We need the turning joint between a robot's fixed foot and its column. Datum: the swivel axis and the foot's top face.

- Foot: face 170 mm across, with a 64 mm bore 58 mm deep. A loose keeper disc under the bore takes three M6 screws on a 20 mm radius.
- Column: flange 170 mm across, a 60 mm centring bore 5 mm deep, and four M10 threads on a 70 mm radius, 20 degrees either side of the left and right directions. It may stand up to 15 mm above the foot.
- An index plunger with an M10 x 1 body sits 69 mm in front of the axis. An 8 mm stop pin sits 46 mm to the left and reaches into a groove in the foot.

The joint carries 550 N of weight and 141 N m of tipping. It is turned by hand through 90 degrees at mould changes, greased, and clamped by a screw against its side. 400 a year.

The joint has to centre two castings, turn under grease and resist tipping, so I make it one turned piece: a disc with a long spigot below and a short pilot above. Cast iron runs well on an iron foot.

The spigot is 63.94 mm across and 58.2 mm long. It takes the tipping as a couple of at least 141 / 0.058 = 2.4 kN, and its extra 0.2 mm of length leaves the keeper free to turn. Three M6 threads in its end hold the keeper. The pilot is 59.95 mm across and 4 mm high, so it cannot bottom in the column's bore.

The disc is 172 mm across and 13 mm thick. That gives the plunger 12.5 mm of thread and leaves 7 mm of iron above the countersinks. The four M10 screws enter from below and are countersunk, because this face slides on the foot. The stop pin's hole has only a light press fit, as grey iron cracks.

The part in CadQuery (millimetres):

```python
"""Swivel ring."""

import math
import cadquery as cq

LEAD = 0.5  # lead-in of seats and spigots
PITCH = {3: 0.5, 4: 0.7, 5: 0.8, 6: 1, 8: 1.25, 10: 1.5, 12: 1.75, 16: 2}
CLEAR = {3: 3.4, 4: 4.5, 5: 5.5, 6: 6.6, 8: 9, 10: 11}
RING_D = 172
RING_T = 13
SPIGOT_D, SPIGOT_L, PILOT_D, PILOT_H = 64, 58, 60, 4
END_PLAY = 0.2
KEEPER_SCREW_R = 20
RING_SCREW_R, RING_SCREW_ANGLES = 70, (20, 160, 200, 340)
PLUNGER_R = 69
DOWEL_R = 46
DOWEL_D = 8
TIGHT = 0.02  # press fits


def polar(r, degrees):
    return r * math.cos(math.radians(degrees)), r * math.sin(math.radians(degrees))


def lathe(profile):
    """A solid of revolution about z from (diameter, z) corners."""
    points = [(d / 2, z) for d, z in profile]
    return cq.Workplane("XZ").polyline(points).close().revolve(360, (0, 0), (0, 1))


def tap_drill(d):
    return round(math.ceil((d - PITCH[d]) * 10 - 1e-6) / 10, 1)


def tapped(d, depth):
    """Cutter for a blind thread, drilled two and a half pitches deeper."""
    drill, bottom = tap_drill(d), depth + 2.5 * PITCH[d]
    tip = bottom + drill / 2 * math.tan(math.radians(20))
    return lathe([(0, 0), (d, 0), (d, depth), (drill, depth), (drill, bottom), (0, tip)])


RING_SCREWS = [polar(RING_SCREW_R, a) for a in RING_SCREW_ANGLES]
KEEPER_SCREWS = [polar(KEEPER_SCREW_R, 90 + 120 * k) for k in range(3)]

spigot, end, pilot, top = SPIGOT_D - 0.06, -SPIGOT_L - END_PLAY, PILOT_D - 0.05, RING_T + PILOT_H
ring = lathe([(0, end), (spigot - 2, end), (spigot, end + 1), (spigot, 0), (RING_D - 1, 0), (RING_D, LEAD), (RING_D, RING_T - LEAD), (RING_D - 1, RING_T),
              (pilot, RING_T), (pilot, top - LEAD), (pilot - 1, top), (0, top)])

# countersunk from the underside
underside = cq.Workplane("XY").workplane(invert=True)
ring = ring.copyWorkplane(underside).pushPoints(RING_SCREWS).cskHole(CLEAR[10], 2.24 * 10 + 0.2, 90)

upper_face = cq.Workplane("XY", origin=(0, 0, RING_T))
ring = ring.copyWorkplane(upper_face).pushPoints([(0, -PLUNGER_R)]).hole(10)  # M10 x 1 for the index plunger
ring = ring.copyWorkplane(upper_face).pushPoints([(-DOWEL_R, 0)]).hole(DOWEL_D - TIGHT / 2)  # a light press, as grey iron cracks

thread = tapped(6, 14).val()
for x, y in KEEPER_SCREWS:
    ring = ring.cut(cq.Workplane(obj=thread.translate(cq.Vector(x, y, end))))

result = ring
```
